- Holds down a corner of a thin formed cover on a rover's body, with no screw visible from above.
- Datum: where the screw's axis meets the top of the tub's flange; z up.
- From below comes a 3.5 x 13 tapping screw, through a 1.6 flange.
- The inside of the cover is 136 above on that axis. It falls by about 12° toward the rover's side, and is slightly curved.
- The post stays on the cover when this is lifted off.
- Pull: 50 N, from a hand that lifts the cover's edge, 63 outward from the screw's axis.
- Outdoor temperatures, damp air. The cover is 1.5 thick ABS, and marks must not show through it.
- 100 a year: two to a rover, at diagonally opposite corners.

The post must meet a sloping, curved shell squarely at one end and take a screw at the other. Printing in PA12 gives the top the cover's exact inner shape at no extra cost, and 100 a year would not repay a mould.

The stem is 14 mm across. Its lower end is solid round a 2.8 mm pilot hole, 14 mm deep, in which the tapping screw cuts its own thread. Above that a 10 mm bore leaves a 2 mm wall. The bore runs out at the top, so loose powder falls out before bonding.

At the top the stem widens to a pad of 23.5 x 19.5 mm. Less the bore, that is about 375 mm² of glue, and 50 N straight along the post puts only 0.13 MPa on it. A hand at the cover's edge pulls 63 mm further out, though, and tends to peel the pad off. If the post took all of that moment, about 3 N m, the glue at the pad's outer edge would see some 3 MPa, which a toughened acrylic holds. The thin cover bends most along that same edge and would crack there first, so 50 N at the edge of a bonded cover must be tried before the batch is printed. Marks come from the glue's shrinkage as it sets, not from the pull; the exact fit allows a thin, even layer, which keeps them down. The pad reaches further inward than outward, away from the cover's edge.

The model, in FreeCAD:

```python
"""Left cover post, drawn in its place on the rover: x forward, y to the left, z up from the ground, with the origin amidships.

The brief's datum lies at (300, 305, 320).
"""

import FreeCAD as App
import Part
from FreeCAD import Vector
import math

Z = Vector(0, 0, 1)
BODY = (568, 368, 150, 75)  # half_length, half_width, corner_r, corner_angle: straight sides, round corners, bowed ends
BELT_Z = 430
COVER_GAP = 2
FRAME_Z = 320  # top of the tub's flange, on which the post stands
COVER_T, COVER_RISE, COVER_SHOULDER = 1.5, 45, 300
COVER_POST, POST_PILOT = (300, 305), (2.8, 14)


def sin(degrees):
    return math.sin(math.radians(degrees))


def cos(degrees):
    return math.cos(math.radians(degrees))


def plan_wire(plan, inset=0, z=0):
    """The plan's rim at height z, moved inward by inset."""
    half_length, half_width, r, a = plan
    bow = (half_width - r * (1 - cos(a))) / cos(a)
    x = half_length - r * sin(a) - bow * (1 - sin(a))
    y = half_width - r
    side = half_width - inset
    b = 90 - a

    def arc(cx, cy, radius, start, end):
        spots = [
            Vector(cx + (radius - inset) * cos(t), cy + (radius - inset) * sin(t), z)
            for t in (start, (start + end) / 2, end)
        ]
        return Part.Arc(*spots).toShape()

    return Part.Wire([
        arc(-x, -y, r, 180 + b, 270),
        Part.LineSegment(Vector(-x, -side, z), Vector(x, -side, z)).toShape(),
        arc(x, -y, r, 270, 360 - b),
        arc(half_length - bow, 0, bow, -b, b),
        arc(x, y, r, b, 90),
        Part.LineSegment(Vector(x, side, z), Vector(-x, side, z)).toShape(),
        arc(-x, y, r, 90, 180 - b),
        arc(bow - half_length, 0, bow, 180 - b, 180 + b),
    ])


def dome(plan, rise, shoulder, wall=0):
    """A low dome whose elliptical shoulder passes through the plan at z = 0, and runs on a little below; with wall, the room inside it."""
    half_length, half_width, corner_r, corner_angle = plan
    sections, start = [], 8
    for angle in range(0, 85, 4):
        inset = shoulder * (cos(start) - cos(angle)) / cos(start)
        z = rise * (sin(angle) - sin(start)) / (sin(84) - sin(start))
        normal = Vector(rise * cos(angle), shoulder * sin(angle), 0)
        normal.normalize()
        r = min(corner_r - 0.3 * inset, 0.75 * (half_width - inset))
        row = (half_length - inset, half_width - inset, r, corner_angle)
        sections.append(plan_wire(row, wall * normal.x, z - wall * normal.y))
    return Part.makeLoft(sections, True, False, False, 8)


def cover_dome(wall=0, lift=0):
    return dome(BODY, COVER_RISE, COVER_SHOULDER, wall).translated(Vector(0, 0, BELT_Z + COVER_GAP + lift))


foot = FRAME_Z
d = 14
pad = (16, 12, BELT_Z + 17)
room = cover_dome(COVER_T)

x, y = COVER_POST
post = Part.makeCylinder(d / 2, pad[2] - foot, Vector(x, y, foot), Z)

# The pad's top follows the inside of the cover
head = Part.makeBox(pad[0] + d / 2 + 0.5, pad[1] + d / 2 + 0.5, 60, Vector(x - pad[0], y - pad[1], pad[2]))
uprights = [e for e in head.Edges if e.BoundBox.ZLength > 59]
head = head.makeFillet(4, uprights).common(room)

piece = post.fuse(head).removeSplitter()

pilot = Part.makeCylinder(POST_PILOT[0] / 2, POST_PILOT[1], Vector(x, y, foot), Z)
bore = Part.makeCylinder((d - 4) / 2, 200, Vector(x, y, foot + POST_PILOT[1]), Z)
piece = piece.cut(pilot.fuse(bore))

result = piece
Part.show(result)
```
